This is the moving jaw of an adjustable pipe wrench. A nut draws its shank through the housing, and its toothed face presses pipe of 21.3 to 48.3 mm against a fixed jaw.

Datum: shank axis, x toward the user's grip, y away from the mouth, jaws shut; mm.

- Housing channel: 13.4 wide, from y = −15.9 to 14.1, between x = −47 and 1.
- Nut: from x = 1.3 to 18.3; trapezoidal thread, pitch 5, 50° included angle, bore 18.8, major diameter 23.4. It must stay filled over 60 of forward travel.
- Springs press on both shank edges at y = ±11.5, from x = −29 to −8.
- Fixed jaw: teeth of 3 pitch, tips at x = −54.5 beside the shank, reaching y = −49.
- Proof load: pipe pushes toward −x with about 45 kN and drags toward the mouth with 32 kN.
- Teeth: 55 HRC wanted.
- Wet, gritty work; 50,000 a year.

Pipe pushes the head forward while the nut holds the shank back, so the throat between them is the critical place. I choose 42CrMo4, drop forged, and temper the whole piece to 47 HRC for toughness there. One heat treatment cannot also give 55 HRC teeth, so that wish is missed and these teeth will wear sooner.

The shank is ground to 13 mm, 0.2 mm clear of the channel on each side. Only its narrow edges are threaded, 23 mm over the crests. Full thread reaches past x = 78.3, which keeps the nut filled after 60 mm of travel. A centre hole in the tail supports it for turning, and the turned edges run out gently toward the throat.

Eleven tooth gaps at 3 mm pitch lean toward the shank, so pipe dragged toward the mouth bites. They are cut in a raised pad 24 mm thick. A 1.5 mm recess along each side of the shank leaves narrow lands to grind.

The part in CadQuery (millimetres):

```python
"""Hook jaw."""

from math import atan2, copysign, cos, radians, sin, tan
import cadquery as cq

TEETH, TOOTH_PITCH, TOOTH_LEAN, TOOTH_ROOT_R, GULLET_W = 11, 3, 35, 0.5, 6
TOOTH_DEPTH = TOOTH_PITCH * sin(radians(TOOTH_LEAN)) * cos(radians(TOOTH_LEAN))
FACE_X, FIRST_ROOT, MOUTH_Y = -53.3, -17.8, -48
HOOK_TEETH = (FACE_X - TOOTH_DEPTH, FIRST_ROOT, 0)
SHANK_T, JAW_T = 13, 24
FORGE_DRAFT, GRIND, HOOK_ROUND, SMALL_ROUND = 5, 0.4, 3.5, 1
SHANK_HALF, TAIL_X, THROAT_R = 12.5, 86.5, 3.2
TURNED_FROM, SHOULDER_L, SHOULDER_H, GROUND_FROM = -31, 15, 1.5, -49  # the turned edges run out gently toward the throat
CENTRE_DEPTH = 2.5  # 60 degree centre hole in the tail, for the tailstock
BACK = [(-41, SHANK_HALF, 100), (-76.5, 11.2, 22), (-75.3, -31, 55), (-61.7, -48.6, 0)]
BAND = [(-52.2, -49.2, 2.2), (-52.2, -6.5, 5), (-62.8, -6.5, 5), (-62.8, -45.5, 5), (-60.3, -49.2, 3)]  # the pad that bears the teeth
SWELL = {6.2: [(-59, -45), (-67, -35), (-73, -14), (-69, 2), (-57, 8.5), (-49, 3), (-51, -8), (-56, -22)],  # contours of the head, by height
         8.4: [(-58.5, -45), (-64.5, -35), (-68, -15), (-65.5, -3), (-57.5, 1), (-52.5, -2), (-53, -10), (-56, -23)],
         10.4: [(-58, -45), (-61.5, -35), (-61.8, -17), (-61, -9.5), (-57.5, -7.5), (-54.5, -9), (-54.5, -13), (-56, -24)]}
FLUTE, FLUTE_DEPTH, FLUTE_SLOPE = [(-33, 4), (74.5, 4)], 1.5, 30  # the recess in the shank
THREAD_D, PITCH, THREAD_DEPTH, THREAD_ANGLE, GROOVE_TIP = 23, 5, 2.3, 50, 1.5
THREAD_FROM = -2


def outline(corners, z, inset):
    """A wire at height z from counterclockwise corners (x, y, radius), its sides moved in by inset."""
    path = cq.Workplane("XY", origin=(0, 0, z))
    points = [cq.Vector(x, y, 0) for x, y, _ in corners]
    for i, (_, _, radius) in enumerate(corners):
        before = (points[i] - points[i - 1]).normalized()
        after = (points[(i + 1) % len(points)] - points[i]).normalized()
        turn = atan2(before.cross(after).z, before.dot(after))
        corner = points[i] + (after - before) * (inset / sin(turn))
        if radius:
            radius -= copysign(inset, turn)
        setback = radius * tan(abs(turn) / 2)
        start, end = corner - before * setback, corner + after * setback
        path = path.lineTo(start.x, start.y) if i else path.moveTo(start.x, start.y)
        if radius:
            middle = corner + (after - before).normalized() * (radius / cos(turn / 2) - radius)
            path = path.threePointArc((middle.x, middle.y), (end.x, end.y))
    return path.close().val()


def drafted(corners, height, angle):
    """The outline raised by height, its walls leaning in by angle."""
    wires = [outline(corners, 0, 0), outline(corners, height, height * tan(radians(angle)))]
    return cq.Workplane(obj=cq.Solid.makeLoft(wires, True))


def gullets(place, count):
    """The gaps between the teeth of a jaw that faces +x, from the root of the first."""
    gullet = (
        cq.Workplane("XY")
        .box(2 * GULLET_W, GULLET_W, 2 * JAW_T, centered=(False, False, True))
        .edges("|Z")
        .fillet(TOOTH_ROOT_R)
        .rotate((0, 0, 0), (0, 0, 1), -TOOTH_LEAN)
        .translate(place)
    )
    gaps = gullet
    for k in range(1, count):
        gaps = gaps.union(gullet.translate((0, -k * TOOTH_PITCH, 0)))
    return gaps


def thread_groove(floor, mouth):
    """One turn of the thread's groove about z, from the radius of its floor to that of its mouth."""
    half = GROOVE_TIP / 2 + abs(mouth - floor) * tan(radians(THREAD_ANGLE / 2))
    helix = cq.Workplane(obj=cq.Wire.makeHelix(PITCH, PITCH, floor))
    return (
        cq.Workplane("XZ")
        .polyline([(floor, -GROOVE_TIP / 2), (mouth, -half), (mouth, half), (floor, GROOVE_TIP / 2)])
        .close()
        .sweep(helix, isFrenet=True)
    )


def hook_forging():
    """The hook jaw as forged and trimmed."""
    tail = [(TAIL_X, side * SHANK_HALF, SHANK_HALF - 0.5) for side in (-1, 1)]
    throat = [(FACE_X + TOOTH_DEPTH / 2, MOUTH_Y, 0), (FACE_X + TOOTH_DEPTH / 2, -SHANK_HALF, THROAT_R)]
    hook = (
        drafted(tail + BACK + throat, SHANK_T / 2 + GRIND, FORGE_DRAFT)
        .faces(">Z")
        .edges()
        .filter(lambda e: e.Center().y > MOUTH_Y + 1)
        .fillet(HOOK_ROUND)
    )

    (x0, half), (x1, _) = FLUTE
    floor, height = SHANK_T / 2 - FLUTE_DEPTH, SHANK_T / 2
    spread = 2 * height * tan(radians(FLUTE_SLOPE))
    flute = (
        cq.Workplane("XY", origin=((x0 + x1) / 2, 0, floor))
        .slot2D(x1 - x0 + 2 * half, 2 * half)
        .workplane(offset=height)
        .slot2D(x1 - x0 + 2 * half + spread, 2 * half + spread)
        .loft(ruled=True)
    )
    around_flute = cq.selectors.BoxSelector(
        (x0 - half - 2, -half - 2, floor - 0.5), (x1 + half + 2, half + 2, SHANK_T / 2 + 1), boundingbox=True
    )
    hook = (
        hook.cut(flute)
        .edges(around_flute)
        .filter(lambda e: abs(e.startPoint().z - e.endPoint().z) < 0.01)  # the rims of the floor and the mouth
        .fillet(SMALL_ROUND)
    )

    contours = [
        cq.Wire.assembleEdges([cq.Edge.makeSpline([cq.Vector(x, y, z) for x, y in points], periodic=True)])
        for z, points in SWELL.items()
    ]
    return (
        hook.union(cq.Workplane(obj=cq.Solid.makeLoft(contours)))
        .union(drafted(BAND, JAW_T / 2 + GRIND, FORGE_DRAFT))
        .faces(">Z")
        .edges()
        .fillet(SMALL_ROUND)
        .mirror("XY", union=True)
    )


r = THREAD_D / 2
hook = hook_forging()

# the shank's edges are turned up to a sloping shoulder, and its tail is centred
turned = (
    cq.Workplane("XY")
    .polyline([(TURNED_FROM - SHOULDER_L, r + SHOULDER_H), (TURNED_FROM, r), (TAIL_X, r), (TAIL_X, r + SHOULDER_H)])
    .close()
    .revolve(360, (0, 0, 0), (1, 0, 0))
)
centre = (
    cq.Workplane("XY")
    .polyline([(TAIL_X - CENTRE_DEPTH, 0), (TAIL_X, 0), (TAIL_X, CENTRE_DEPTH * tan(radians(30)))])
    .close()
    .revolve(360, (0, 0, 0), (1, 0, 0))
)
hook = hook.cut(turned).cut(centre)

for x, thickness in ((GROUND_FROM, SHANK_T), (FACE_X - JAW_T, JAW_T)):  # the sides of shank and pad are ground
    for side in (1, -1):
        hook = hook.cut(
            cq.Workplane("XY", origin=(x, 0, side * (thickness / 2 + 1)))
            .box(TAIL_X - x, 3 * abs(MOUTH_Y), 2, centered=(False, True, True))
        )

groove = thread_groove(r - THREAD_DEPTH, r + 0.3).val()
thread = cq.Workplane("XY").newObject([
    groove.moved(cq.Location(cq.Vector(THREAD_FROM + k * PITCH, 0, 0), cq.Vector(0, 1, 0), 90))
    for k in range(int((TAIL_X - THREAD_FROM) / PITCH))
])
hook = hook.cut(thread).solids("<X")  # the jaw itself, without the chips from the groove
hook = hook.cut(gullets(HOOK_TEETH, TEETH))

result = hook
```
